One side half of a small robot's gripping hand. It carries the finger links and turns with the wrist's roll sleeve. Datum: the wrist's centre, x along the hand, y outward, z up.
- Roll sleeve: 11 mm round, ends at x = 25, with two flats 9 mm apart (facing ±z) from x = 20.5 to 23. Roll torque up to 0.15 N m.
- The wrist behind ends at x = 18. A code disc, 21 mm across, is glued to the opposite half and fills x = 18.2 to 18.5.
- The opposite half closes at y = 0. It has 2.5 mm screw holes at x = 22.25, z = ±14.
- Four 2 mm pins run across at (x, z) = (30.5, ±7) and (50.5, ±4), and end at y = 9. The links on them reach y = 6.8. The rear links' toothed sectors, 5 mm wide, reach back to x = 25.75. The fingers' rear knuckles, 5 mm round, reach y = 11 and come down to (50.2, ±16.5) when the hand shuts. A rear pin carries about 40 N, shared by both halves.
- A rack 5 mm wide and 6.5 high slides 3 mm along x, between the links.
- Indoor use; 1 a year.

At one a year I print it in PA12 powder, which gives flange, plate and pockets in one piece.

A half flange, 43 mm across and 7.5 long, closes round the sleeve. Its pocket follows the two flats, so the roll torque goes through shape and not through the screws. The screws form their threads in 1.7 mm pilots.

Forward of it runs a 2.5 mm plate whose inner face is at y = 7, 0.2 clear of the links. The pin bores are blind and end at y = 9.1, under a skin, so the pins can't walk out. They are reamed to 2.05. Each rear one takes 20 N on 2 × 1.7 mm behind its chamfer, about 6 MPa, which nylon bears for good.

A rib inside reaches to 0.1 mm from the rack and guides it. Outside there are a raised panel, small stepped bosses and half of a lug on top. It is painted.

CAD program (OpenSCAD, mm):

```openscad
// Near hand shell.

$fn = 96;
eps = 0.01;

SHAFT = 2;
FIT = 0.05;         // what a reamed bore is over its pin
REAMED_OFF = 0.02;  // what a printed one is under that
ROLLER_PIN_L = 18;
SLEEVE_D = 11;
SLEEVE_END = 25;
FLANGE_D = 43;
FLANGE_X = [18.5, 26];
LUG_H = 30;
LUG_W = [10, 7.6];
PLATE_Y = 7;
PLATE_T = 2.5;
PLATE = [[26, 19.3], [33, 20.5], [56, 10.2]];
PAD_BLOCK = [42.5, 11.7, 13];  // the raised panel on the plate: its end, half height, face
HAND_SCREW_Z = 14;
RACK_W = 5;
RACK_X = [21, 37];
REAR_PIVOT = [30.5, 7];
FRONT_PIVOT = [50.5, 4];
REAR_PIVOTS = [for (side = [1, -1]) [REAR_PIVOT[0], side * REAR_PIVOT[1]]];
FRONT_PIVOTS = [for (side = [1, -1]) [FRONT_PIVOT[0], side * FRONT_PIVOT[1]]];
PIVOT_PIN_L = ROLLER_PIN_L;
SLEEVE_KEY = [20.5, 23];
SLEEVE_FLAT = 4.5;
HAND_SCREWS = [for (z = [-HAND_SCREW_Z, HAND_SCREW_Z]) [(FLANGE_X[0] + FLANGE_X[1]) / 2, z]];
HAND_SCREW_BORE = 1.7;

face = PLATE_Y + PLATE_T;
BOSSES = concat(FRONT_PIVOTS, [for (z = [-15.5, 15.5]) [31.5, z]]);

function both(half) = [-half, half];

module block(xs, ys, zs) {
    translate([xs[0], ys[0], zs[0]])
        cube([xs[1] - xs[0], ys[1] - ys[0], zs[1] - zs[0]]);
}

// A cylinder on the x axis.
module round_x(span, d) {
    translate([span[0], 0, 0])
        rotate([0, 90, 0])
            cylinder(d = d, h = span[1] - span[0]);
}

// Bosses or holes along y, at the spots (x, z).
module rounds_y(spots, span, d) {
    for (spot = spots)
        translate([spot[0], span[0], spot[1]])
            rotate([-90, 0, 0])
                cylinder(d = d, h = span[1] - span[0]);
}

// Holes along +y as deep as the span, with a lead-in at the mouth.
module bores(spots, span, d, size = 0.3) {
    rounds_y(spots, [span[0] - eps, span[1]], d);
    rounds_y(spots, [span[0] - eps, span[0] + eps / 10], d + 2 * size - eps / 5);
    for (spot = spots)
        translate([spot[0], span[0], spot[1]])
            rotate([-90, 0, 0])
                cylinder(r1 = d / 2 + size, r2 = d / 2 - 0.1, h = size + 0.1);
}

// Bearings for a shaft of diameter d: printed small, and reamed to size.
module journals(spots, span, d = SHAFT) {
    bores(spots, span, d + FIT - REAMED_OFF);
}

module flange() {
    intersection() {
        union() {
            round_x(FLANGE_X, FLANGE_D, $fn = 192);
            translate([FLANGE_X[0] + 1.3, 0, 0])
                rotate([90, 0, 90])
                    linear_extrude(FLANGE_X[1] - FLANGE_X[0] - 1.3)
                        polygon([
                            [LUG_W[0] / 2, 20], [LUG_W[1] / 2, LUG_H],
                            [-LUG_W[1] / 2, LUG_H], [-LUG_W[0] / 2, 20]
                        ]);
        }
        block([0, FLANGE_D], [0, FLANGE_D], both(FLANGE_D));
    }
}

module plate() {
    root = [for (side = [-1, 1]) [PLATE[0][0] - eps, side * PLATE[0][1]]];
    translate([0, face, 0])
        rotate([90, 0, 0])
            linear_extrude(PLATE_T)
                polygon(concat(root, PLATE, [for (i = [len(PLATE) - 1 : -1 : 0]) [PLATE[i][0], -PLATE[i][1]]]));
}

difference() {
    union() {
        flange();
        plate();
        block([FLANGE_X[1] - eps, PAD_BLOCK[0]], [face - eps, PAD_BLOCK[2]], both(PAD_BLOCK[1]));
        rounds_y(BOSSES, [face - eps, face + 1.2], 5.4);
        // guides the rack
        block([FLANGE_X[1] - eps, RACK_X[1]], [RACK_W / 2 + 0.1, PLATE_Y + eps], both(1.8));
    }
    rounds_y(BOSSES, [face + 0.8, face + 1.2 + eps], 2.6);

    // the sleeve, its key and the rack's slot
    round_x([FLANGE_X[0] - eps, SLEEVE_KEY[0] + 0.05], SLEEVE_D + 0.1);
    round_x([SLEEVE_KEY[1] - 0.05, SLEEVE_END + 0.05], SLEEVE_D + 0.1);
    block(SLEEVE_KEY, both(SLEEVE_D / 2 + 0.05), both(SLEEVE_FLAT + 0.03));
    block([SLEEVE_END, FLANGE_X[1] + eps], both(RACK_W / 2 + 0.2), both(REAR_PIVOT[1] + 4));

    journals(concat(REAR_PIVOTS, FRONT_PIVOTS), [PLATE_Y, PIVOT_PIN_L / 2 + 0.1]);
    bores(HAND_SCREWS, [0, 8], HAND_SCREW_BORE);
}
```
